Users fill a laboratory chiller through a hatch in its top cover. Sizes are in mm: x inward from the case's left side, y from the hatch's middle, z down from the cover's top.

- Cover, 1.2 thick: opening x 0 to 105, y ±100.5, inner corners rounded 4. The hatch lies flush in it and continues the cover's left edge, which is turned down to z 19.
- Side panel below: top at z 20.
- Ledges under both ends of the opening carry the shut hatch at z 1.2.
- Two hinge arms under the hatch at y ±62, x 15 to 99.5: channels 29 wide, 25 inside. They must be located for joining.
- Pivot at x 119, z 9; opens 99°.
- A hand lifts it without tools, and may push a corner of the open hatch with 100 N.
- 1,500 a year.

Lying flush with the cover decides the sheet: 1.2 mm steel DC01, laser cut, bent and powder coated.

The seam on the hinge side is 3 mm, though 1 mm does at the ends. When the hatch turns, its edge passes the cover's edge, whose corner lies 16.6 mm from the pivot. At 3 mm the nearest point of the hatch stays 18.7 mm away, which leaves 2.1 mm for the powder coats, the hinges' play and errors in welding. At 1 mm it would come within 16.9 mm, and coats and play alone would use up the 0.3 mm that is left.

A welding jig locates the hinge arms. It takes the hatch by its edges and holds both arms at y ±62, on one rod through their pivot holes at x 119, so that the pivots line up. Tongues bent down in the hatch's edge, to sit inside the arms' 25 mm channels, would miss them: the channels end at x 99.5, and the tongues' inner faces would stand at x 100.8, 1.3 mm beyond. So that edge stays flat.

The outer edge turns down 19 mm to continue the cover's side, and it stiffens the hatch. A 100 N push on a corner acts 23 mm beyond the arm: 2,300 N mm / 72 mm³ = 32 MPa in this flange.

A notch 36 mm wide and 9 mm high in its lower edge gives the fingertips a hold.

CAD program (build123d, mm):

```python
"""Hatch. Here z points up from its top face, so the brief's depths are negative."""

import math
from build123d import *

X, Y, Z = Vector(1, 0, 0), Vector(0, 1, 0), Vector(0, 0, 1)
CUT = Mode.SUBTRACT
WIDTH = 413
SKIN = 1.2
HALF = WIDTH / 2
COVER_EDGE = 19
HATCH_X = -104.5
HATCH_YS = (70, 269)
HATCH_ROUND = 4
HATCH_LONG = HATCH_YS[1] - HATCH_YS[0]
FINGER_NOTCH = (36, 9)


def block(xs, ys, zs, mode=Mode.ADD):
    """A box between two values of each coordinate."""
    with Locations((min(xs), min(ys), min(zs))):
        Box(*(abs(b - a) for a, b in (xs, ys, zs)), align=Align.MIN, mode=mode)


def pad(plane, size, radius, amount, mode=Mode.ADD):
    """A rounded rectangle about the plane's origin, raised or sunk."""
    with BuildSketch(plane) as outline:
        RectangleRounded(*size, radius)
    extrude(outline.sketch, amount, mode=mode)


def setback(t, angle=90, radius=None):
    """From a bend's outside corner to where the flat begins."""
    return ((radius or t) + t) * math.tan(math.radians(angle / 2))


def flange(a, b, out, up, t, high, angle=90, radius=None):
    """A bend and its leg. a to b is the outside corner; the sheet arrives along out and folds toward up; high counts from the corner."""
    a, b, outer = Vector(a), Vector(b), (radius or t) + t
    back = setback(t, angle, radius)
    centre = Vector(-back, outer)
    ray = [Vector(math.sin(math.radians(angle * k / 2)), -math.cos(math.radians(angle * k / 2))) for k in range(3)]
    leg = Vector(-ray[2].Y, ray[2].X) * (high - back)
    outside, inside = ([centre + r * size for r in ray] for size in (outer, outer - t))
    with BuildSketch(Plane(a, out, out.cross(up))) as section:
        with BuildLine():
            ThreePointArc(*outside)
            Polyline(outside[2], outside[2] + leg, inside[2] + leg, inside[2])
            ThreePointArc(*inside)
            Line(inside[0], outside[0])
        make_face()
    extrude(section.sketch, (b - a).length, dir=(b - a).normalized())


wide, half, back = HALF + HATCH_X, HATCH_LONG / 2, setback(SKIN)
with BuildPart() as hatch:
    block((back, wide), (-half, half), (-SKIN, 0))  # flat at the long seam; a jig locates the hinge arms for welding
    fillet(hatch.edges().filter_by(Axis.Z).group_by(Axis.X)[-1], HATCH_ROUND)
    flange((0, -half, 0), (0, half, 0), -X, -Z, SKIN, COVER_EDGE)
    pad(Plane(Z * -COVER_EDGE, Y, X), (FINGER_NOTCH[0], 2 * FINGER_NOTCH[1]), FINGER_NOTCH[1] - 1, SKIN, CUT)

result = hatch.part
```
